- Seals a flat hatch over the motor electronics of an outdoor vehicle against dust and water jets (IP65).
- Datum: the centre of the deck opening, 220 mm along the vehicle by 490 mm across, with 8 mm corners.
- The lid is 3 mm aluminium, 270 x 540 mm.
- Twelve M6 screws hold it: at ±122.5 mm along with 0, ±128.75 and ±257.5 mm across, and at 0 along with ±257.5 mm across.
- Each screw enters a round steel collar, 14 mm in diameter, that stands 2.8 mm above the deck. The lid is drawn down onto these.
- It is opened for service and must seal again.
- 200 a year.

Since the collars stop the lid at 2.8 mm, the gasket's thickness alone decides how hard it is squeezed. Closed-cell EPDM foam 4 mm thick is pressed by 30 percent: enough to follow a folded deck, yet soft enough for a 3 mm lid between screws some 125 mm apart. Closed cells take up no water, and EPDM stands weather.

The frame follows the lid outside and the opening inside, which makes a band 25 mm wide. Holes of 15 mm clear the collars by 0.5 mm all round and leave 5 mm of foam on either side, so the seal runs unbroken past every screw.

One piece cut on a steel-rule die has no joints at the corners, where strips would leak. The die is a simple tool that suits 200 a year.

The part in FreeCAD (millimetres):

```python
"""Front gasket, uncompressed. The centre of the deck opening lies at x = 1180, y = 0; the deck's top face is z = 0."""

import math
import FreeCAD as App
import Part
from FreeCAD import Vector

WALL = 2
BEND_R = 3
BOSS_COLLAR = 14
HATCH_LAP = 25
HATCH_PITCH = 155
GASKET_T = 4
FRONT_BAY = (1180, 220, 490)


def rounded(long, wide, r, height, centre=(0, 0)):
    x, y = centre
    box = Part.makeBox(long, wide, height, Vector(x - long / 2, y - wide / 2, 0))
    return box.makeFillet(r, [e for e in box.Edges if e.BoundBox.ZLength > height / 2])


def hatch_screws(bay):
    x, long, wide = bay
    dx, dy = (long + HATCH_LAP) / 2, (wide + HATCH_LAP) / 2
    nx, ny = math.ceil(2 * dx / HATCH_PITCH), math.ceil(2 * dy / HATCH_PITCH)
    return [(x + (2 * i / nx - 1) * dx, (2 * j / ny - 1) * dy) for i in range(nx + 1) for j in range(ny + 1) if i in (0, nx) or j in (0, ny)]


bay = FRONT_BAY
t = GASKET_T
bore = BOSS_COLLAR + 1

x, long, wide = bay
part = rounded(long + 2 * HATCH_LAP, wide + 2 * HATCH_LAP, BEND_R + WALL, t, (x, 0))
holes = [Part.makeCylinder(bore / 2, t + 2, Vector(hx, hy, -1)) for hx, hy in hatch_screws(bay)]
opening = rounded(long, wide, 8, t + 2, (x, 0)).translated(Vector(0, 0, -1))

result = part.cut(holes + [opening])
Part.show(result)
```
